Inside a 6 t bottle jack, this cylinder guides a 35 mm piston under oil at up to 72 MPa. If the piston runs to its stop, 69 kN pulls the cylinder lengthwise.

Heights are from its lower end.
- The base is tapped M42 × 1.5 from 3 to 11.8, and the tank's floor is at 11.8. The lower end lands on a shoulder round a 35 × 1.5 O-ring.
- A top nut, M38 × 1.5, screws in from above. Its underside, at 132.8, stops the piston, and its collar is at 147.8; stay clear of that.
- The piston's seal is pushed in from above and runs between 2.3 and 119.3.
- The tank shell round it is 57 mm wide inside.

The room above the piston must breathe into the tank. The cylinder is tightened into the base with 100 N·m. 3,000 a year.

Pressure sets the wall. The cylinder is drawn 42CrMo4 tube, heat treated as sold, 44 mm outside and 35 inside. The weakest place is the 40 mm undercut behind the lower thread: at 72 MPa its hoop stress is 72 × (20² + 17.5²) / (20² − 17.5²) = 540 MPa. Mild steel would yield there; this steel stays elastic. The 69 kN pull adds 234 MPa lengthwise.

Both threads are turned, and the bore is honed last. A taper 2.5 mm long below the upper thread eases the seal in.

The breathing hole, 2 mm across, sits in the upper thread's undercut at 131.3, so the seal never rubs over it.

Two flats, 41 mm across, take the spanner for the 100 N·m. They lie near the top, where the seal arrives only in the last 2.5 mm of travel. The top end, at 145.8, stays 2 mm under the nut's collar.

The model, in CadQuery:

```python
"""Cylinder. Heights here count from the underside of the jack's base, 19.2 below the cylinder's lower end."""

import cadquery as cq

BORE, CYL_D, CYL_TOP = 35, 44, 165
FLOOR = 18
GLAND_H = 1.2
CYL_Z = FLOOR + GLAND_H
CYL_AF, CYL_FLAT_Z, CYL_FLAT_H = 41, 136, 12        # spanner flats: 100 Nm, with thread locker
CYL_THREAD = 42
NUT_THREAD = 38
UNDERCUT, CYL_THREAD_L = 3, 17                      # the thread's length includes the undercut
CORE, UNDER_MALE, UNDER_FEMALE = 1.6, 2, 0.5        # thread core and undercuts, on the diameter
LEAD_IN = 2.5                                       # eases the piston seal into the bore
STOP_Z = 152                                        # the top nut's underside
BREATHER_D = 2                                      # joins the room above the piston to the air in the tank


def half_section(*points):
    """Half the section of a round piece, from (diameter, z) points."""
    return cq.Workplane("XZ").polyline([(d / 2, z) for d, z in points]).close()


shoulder, groove = CYL_Z + CYL_THREAD_L, STOP_Z - UNDERCUT
cylinder = half_section(
    (BORE, CYL_Z), (CYL_THREAD - 2, CYL_Z), (CYL_THREAD, CYL_Z + 1),
    (CYL_THREAD, shoulder - UNDERCUT), (CYL_THREAD - UNDER_MALE, shoulder - UNDERCUT),
    (CYL_THREAD - UNDER_MALE, shoulder), (CYL_D, shoulder),
    (CYL_D, CYL_TOP), (NUT_THREAD, CYL_TOP), (NUT_THREAD, STOP_Z), (NUT_THREAD + UNDER_FEMALE, STOP_Z),
    (NUT_THREAD + UNDER_FEMALE, groove), (NUT_THREAD - CORE, groove), (BORE, groove - LEAD_IN),
).revolve(360, (0, 0, 0), (0, 1, 0))

breather = (
    cq.Workplane("XZ", origin=(0, 0, STOP_Z - UNDERCUT / 2))
    .circle(BREATHER_D / 2)
    .extrude(-CYL_D)
)
flats = (
    cq.Workplane("XY", origin=(0, 0, CYL_FLAT_Z))
    .rarray(CYL_AF + CYL_D, 1, 2, 1)
    .rect(CYL_D, CYL_D)
    .extrude(CYL_FLAT_H)
)

result = cylinder.cut(breather).cut(flats)
```
